- Hinges the lower eye of a shock strut in the arms of a rocker, inside a ski prosthesis's knee.
- Datum: the strut's mid-plane, across the leg.
- Strut eye: 17 mm wide, with a PTFE-lined bush 15 mm long and 10.03 mm in bore. It swings on the pin and wants a smooth journal to f7.
- Rocker arms: aluminium, from 8.75 to 23.85 mm on each side, bored 9.95 mm. The pin must stay fast in them and not stand out, as the frame is close by.
- Load: 10.3 kN across the pin in a hard landing.
- No grease; meltwater and road salt get in, down to −20 °C.
- 250 a year, one in each leg.

The bush wants a hard, smooth, rust-resistant journal, so the pin is 420 stainless steel: turned, hardened to 50 HRC and ground to 9.98 mm. It is tempered at 200 °C, because between 425 and 600 °C this steel turns brittle and loses its resistance to rust.

That diameter gives 0.05 mm of play in the bush and 0.03 mm of interference in the arms, so the press fit alone holds it. A 0.5 mm chamfer at each end leads it in.

At 45 mm long, it ends 1.35 mm inside each face of the rocker. The bush sees 10,300 / 150 = 69 MPa. With the load spread evenly along bush and arms, the middle bends with 5.15 kN × 11.9 mm = 61 N m, about 630 MPa. The hardened steel yields at roughly twice that.

CAD program (build123d, mm):

```python
"""Strut pin."""

import math
from build123d import *

LEAD_IN = 0.5
PIN = 10
JOURNAL = {6: 5.988, 10: 9.98, 16: 15.975}  # ground to f7, as composite bushes ask
STRUT_PIN_LENGTH = 45


def stretches(points, closed=True):
    """The lines and tangent arcs of an outline: (start, end, middle of the arc or None, radius)."""
    turns = []
    for k, p in enumerate(points):
        here = Vector(p[0], p[1])
        if len(p) < 3 or not p[2] or not closed and k in (0, len(points) - 1):
            turns.append((here, here, None, 0))
            continue
        back, on = ((Vector(q[0], q[1]) - here).normalized() for q in (points[k - 1], points[(k + 1) % len(points)]))
        half = math.radians(back.get_angle(on)) / 2
        reach = p[2] / math.tan(half)
        turns.append((here + back * reach, here + on * reach, here + (back + on).normalized() * (p[2] / math.sin(half) - p[2]), p[2]))
    out = []
    for k, turn in enumerate(turns):
        if turn[2] is not None:
            out.append(turn)
        following = turns[(k + 1) % len(turns)][0]
        if (closed or k < len(turns) - 1) and (following - turn[1]).length > 1e-6:
            out.append((turn[1], following, None, 0))
    return out


def outline(points):
    """The face inside an outline."""
    if sum(a[0] * b[1] - b[0] * a[1] for a, b in zip(points, [*points[1:], points[0]])) < 0:
        points = points[::-1]
    return Face(Wire([Edge.make_three_point_arc(a, m, b) if r else Edge.make_line(a, b) for a, b, m, r in stretches(points)]))


def section(profile):
    """A turned piece's half section (radius, z), to revolve about z."""
    return Plane.XZ * outline(profile)


def pin_profile(d, length):
    r = JOURNAL[d] / 2
    return [(r - LEAD_IN, length / 2), (r, length / 2 - LEAD_IN), (r, LEAD_IN - length / 2), (r - LEAD_IN, -length / 2)]


def ground_pin(d, length):
    """A plain pin, about its middle."""
    revolve(section([(0, length / 2), *pin_profile(d, length), (0, -length / 2)]), Axis.Z)


d = PIN
length = STRUT_PIN_LENGTH

with BuildPart() as pin:
    ground_pin(d, length)

result = pin.part
```
